This cover hides the lower rear of a round shop robot, from just above the floor to beneath an upper cover that overlaps it from outside. Positions are from the robot's centre, x forward, and heights from the floor. The front skirt meets it at x = 20. The upper cover's inside has a radius of 276.5 and flats 251 from the centre line at the joint, closing in by 3° toward the rear; its lower edge runs from 208 high at the joint to 174 at the rear. Above the battery switch it has a dish for a stop button, which bulges inward from 216 high upward, by 0.6 at 218.

Inside, castor wheels sweep out to radius 259 at height 35. Four lugs, bonded to its inner face at radius 268.5, stand on the base plate, 74.8 high, and are screwed down to it from above, one screw each. A battery switch stays on the chassis at height 128: its bracket's face is at x = −246.5, its nut is 32.3 across corners, and its knob ends at x = −266.5 and must not be knocked. The skirt has to come off over the switch. Trolleys and shoes will hit it. Build 200 a year.

A shell this large at 200 a year suits thermoforming, where one mould is cheap. I use ABS V0, 3 mm thick on average. The sides taper by 3°, so the shell leaves its mould away from the joint.

The outside radius is 271.5 mm, 5 mm inside the upper cover. Formed sheet can stay thick on the crown, and 8 mm just fits. The skirt runs from 35 to 216 mm high, so it laps the upper cover by 8 mm at the joint and 42 mm at the rear. At 218 mm the stop button's dish would leave only 7.4 mm for the edge above the switch. Its lower edge curls inward on a 26 mm radius, which stiffens it against kicks and still leaves about 2 mm to the castors.

A dish 21 mm deep surrounds the switch, so on the dish's centre line the knob ends 5 mm below the outer surface. At the switch's height, though, the dish's sides follow the skirt's curve back to x = −268.1. A straight trolley edge that rested on them would be only 1.6 mm from the knob, and a hard blow can bend them that far. So an upright pad of hard rubber, 10 mm wide, 40 mm high and 4 mm thick, is bonded to the skirt on each side of the dish, centred at the switch's height and with its near edge 45 mm from the centre line. This brings the gap back to 5 mm. The 36 mm port in its floor passes over knob and nut, and the floor's inside stands 1 mm off the bracket. The skirt needs no wires and, once the upper cover is off and the four lug screws are out, pulls straight off to the rear. The model below is the skirt alone, without the two pads.

The part in CadQuery (millimetres):

```python
"""Rear skirt."""

import math
import cadquery as cq

WALL, SEAM = 3, 0.5
CROWN = 8  # the base covers' heaviest sheet: a formed crown may stay so thick, and it grows outward
RUN_OUT = 15  # a formed shape runs on so far past its trimmed edge
BASE_R, BASE_HALF, BASE_SPLIT, BASE_CORNER = 279.5, 254, 20, 45
BASE_TAPER = 3  # draft of the flats
SKIRT_INSET = CROWN  # the upper cover passes over the skirt's crown
SKIRT_LOW, SKIRT_ROUND, SKIRT_TUCK = 35, 26, 17
SKIRT_TOP = 216  # behind the upper cover; the rear stays below the bulge of the stop button's dish
FLANK, LIP_R, LIP_TURN = 55, 8, 35  # flank and lip of the dish
ISOLATOR_DISH = (21, 10)  # depth and flank; a rubber pad, 4 thick, is bonded on at each side of it
DISH_FLAT = 20
DISH_ROOT = 14
ISOLATOR_Z = 128
ISOLATOR_PORT = 36


def sin(degrees):
    return math.sin(math.radians(degrees))


def cos(degrees):
    return math.cos(math.radians(degrees))


def tan(degrees):
    return math.tan(math.radians(degrees))


def direction(degrees):
    return cq.Vector(cos(degrees), sin(degrees), 0)


def base_half(inset, z):
    """One half of a cover's plan: two tapering sides, their corners and the bow between them."""
    out, along = direction(90 + BASE_TAPER), direction(180 + BASE_TAPER)
    side = BASE_HALF * cos(BASE_TAPER) - BASE_SPLIT * sin(BASE_TAPER)
    reach = math.sqrt((BASE_R - BASE_CORNER) ** 2 - (side - BASE_CORNER) ** 2)
    centre = out * (side - BASE_CORNER) + along * reach
    spoke = centre.normalized()
    corner = [centre + v * (BASE_CORNER - inset) for v in (out, (out + spoke).normalized(), spoke)]
    start = (BASE_SPLIT + RUN_OUT, BASE_HALF - inset / cos(BASE_TAPER) + RUN_OUT * tan(BASE_TAPER))
    left = [start] + [(p.x, p.y) for p in corner]
    right = [(x, -y) for x, y in left]
    return (
        cq.Workplane("XY", origin=(0, 0, z))
        .moveTo(*left[0])
        .lineTo(*left[1])
        .threePointArc(left[2], left[3])
        .threePointArc((inset - BASE_R, 0), right[3])
        .threePointArc(right[2], right[1])
        .lineTo(*right[0])
        .close()
    )


def dish(radius, z, size, wall):
    """The round recess that guards a switch at the rear."""
    deep, flank = size
    root, lip = DISH_ROOT + wall, LIP_R - wall
    root_centre = cq.Vector(deep - DISH_ROOT, DISH_FLAT, 0)
    floor_mid = root_centre + direction(FLANK / 2) * root
    floor_end = root_centre + direction(FLANK) * root
    side_end = floor_end + direction(FLANK + 90) * flank
    lip_centre = side_end + direction(FLANK) * lip
    lip_mid = lip_centre - direction(FLANK - LIP_TURN / 2) * lip
    lip_end = lip_centre - direction(FLANK - LIP_TURN) * lip
    out = lip_end + direction(FLANK - LIP_TURN + 90) * RUN_OUT
    # half the section of the dish; x is the depth
    return (
        cq.Workplane("XY", origin=(-radius, 0, z))
        .moveTo(deep + wall, 0)
        .lineTo(deep + wall, DISH_FLAT)
        .threePointArc((floor_mid.x, floor_mid.y), (floor_end.x, floor_end.y))
        .lineTo(side_end.x, side_end.y)
        .threePointArc((lip_mid.x, lip_mid.y), (lip_end.x, lip_end.y))
        .lineTo(out.x, out.y)
        .lineTo(-RUN_OUT, out.y)
        .lineTo(-RUN_OUT, 0)
        .close()
        .revolve(360, (0, 0, 0), (1, 0, 0))
    )


ISOLATOR_AT = (ISOLATOR_DISH[0] + SKIRT_INSET - BASE_R, 0, ISOLATOR_Z)


def skirt_form(wall):
    low, top = SKIRT_LOW + SKIRT_TUCK - SKIRT_ROUND + wall, SKIRT_TOP + RUN_OUT
    return (
        base_half(SKIRT_INSET + wall, low)
        .extrude(top - low)
        .faces("<Z")
        .edges("not >X")
        .fillet(SKIRT_ROUND - wall)
        .cut(dish(BASE_R - SKIRT_INSET, ISOLATOR_Z, ISOLATOR_DISH, wall))
    )


def skirt_shell():
    """A formed shell, cut to its seam and between two planes."""
    room = cq.Workplane("XY", origin=(BASE_SPLIT - SEAM / 2 - BASE_R, 0, SKIRT_LOW)).box(
        2 * BASE_R, 2 * BASE_R, SKIRT_TOP - SKIRT_LOW, centered=(True, True, False)
    )
    return skirt_form(0).cut(skirt_form(WALL)).intersect(room)


port = cq.Workplane("YZ", origin=ISOLATOR_AT).circle(ISOLATOR_PORT / 2).extrude(2 * WALL)

result = skirt_shell().cut(port)
```
